Two of these stand on a delivery robot's steel floor plate, one on each side, and hold up the deck under its cabinet, 158 mm above the plate; each carries up to 700 N. Measured from the beam's middle, the deck's M5 screws come down at ±80 and ±240 mm, 15 mm inboard of the beam's inner face, and can't be held from below. A wheel boss of 44 mm diameter ends 1 mm inboard of that face, 149 mm behind the middle; its axis is 32 mm above the plate and moves 3 mm down and 17 mm up. More than 272 mm ahead of the middle only 55 mm of height is free. The robot works indoors, and 400 beams are needed a year.

The beam links a plate to a deck, so a folded angle does the job: 3 mm S235, laser-cut, bent once, welded to the plate and powder-coated. Its 27 mm flange carries the deck. Four 6.4 mm holes in it take M5 clinch nuts, so the screws go in from above.

The web is 700 mm long at its foot but only 53 mm high at the ends. In front 55 mm is free: ends of that height would have no clearance and their coating would touch, so they stay 2 mm lower. The full height runs over the middle 524 mm.

Two windows of 188 × 132 mm save weight and let air through. The post left between them is 43 mm wide. Alone, with the load at the screws, 16.5 mm off the web's middle, it would see 700 / (43 × 3) + 700 × 16.5 / (43 × 3² / 6) = 5 + 179 = 184 MPa, under S235's yield of 235 MPa; in the beam, the web beyond the windows shares the load. A scoop of 25 mm radius in each window's sill leaves 3 mm round the wheel boss at its lowest. Windows, scoops and holes are symmetrical about the middle, so one part serves both sides.

CAD program (build123d, mm):

```python
"""Side beam. Its windows save weight and let air through; its ends are low because little height is free in front."""

from build123d import *

WALL = 3
SLOT_Z = 126
WHEEL_X = 179
WHEEL_R = 100
BASE_Z = 64
BASE_T = 4
STEEL_T = 3
BASE_TOP = BASE_Z + BASE_T
LOWER_Z = 226
BEAM_X, BEAM_Y, BEAM_FOOT, BEAM_TOP, BEAM_FLANGE = 30, 184, 700, 524, 27
BEAM_HOLES, BEAM_HOLE_Y = (-240, -80, 80, 240), 169
END_GAP = 2  # keeps the coated ends clear of what lies over them in front
SCOOP_R, SCOOP_Z = 25, WHEEL_R - 3  # a scoop in each window's sill clears the hub's end at full droop
RIB_X = (-181.5, 10.5, 295)
BATTERY = (186, 260, 155)
BATTERY_X = (RIB_X[0] + RIB_X[1]) / 2
SIDES = (-1, 1)


def folded(line, t, radius=None):
    """The section of a sheet whose middle follows the line, bent to that inner radius (one thickness if none is given)."""
    with BuildSketch() as section:
        with BuildLine():
            FilletPolyline(*line, radius=(radius or t) + t / 2)
        trace(line_width=t)
    return section.sketch


t, height = STEEL_T, LOWER_Z - BASE_TOP
with BuildPart() as part:
    extrude(Plane.YZ * folded([(t / 2, 0), (t / 2, height - t / 2), (t - BEAM_FLANGE, height - t / 2)], t), BEAM_TOP / 2, both=True)
    with BuildSketch(Plane.XZ):
        Rectangle(BEAM_FOOT, SLOT_Z - WALL - END_GAP - BASE_TOP, align=(Align.CENTER, Align.MIN))
    extrude(amount=-t)
    with BuildSketch(Plane.XZ):
        with Locations(*[(s * (BEAM_X - BATTERY_X), height / 2 - 3) for s in SIDES]):
            RectangleRounded(BATTERY[0] + 2, height - 26, 6)
        with Locations(*[(s * (WHEEL_X - BEAM_X), SCOOP_Z - BASE_TOP) for s in SIDES]):
            Circle(SCOOP_R)
    extrude(amount=-t, mode=Mode.SUBTRACT)
    with Locations(*[(x, BEAM_HOLE_Y - BEAM_Y) for x in BEAM_HOLES]):
        Hole(3.2)

result = part.part
```
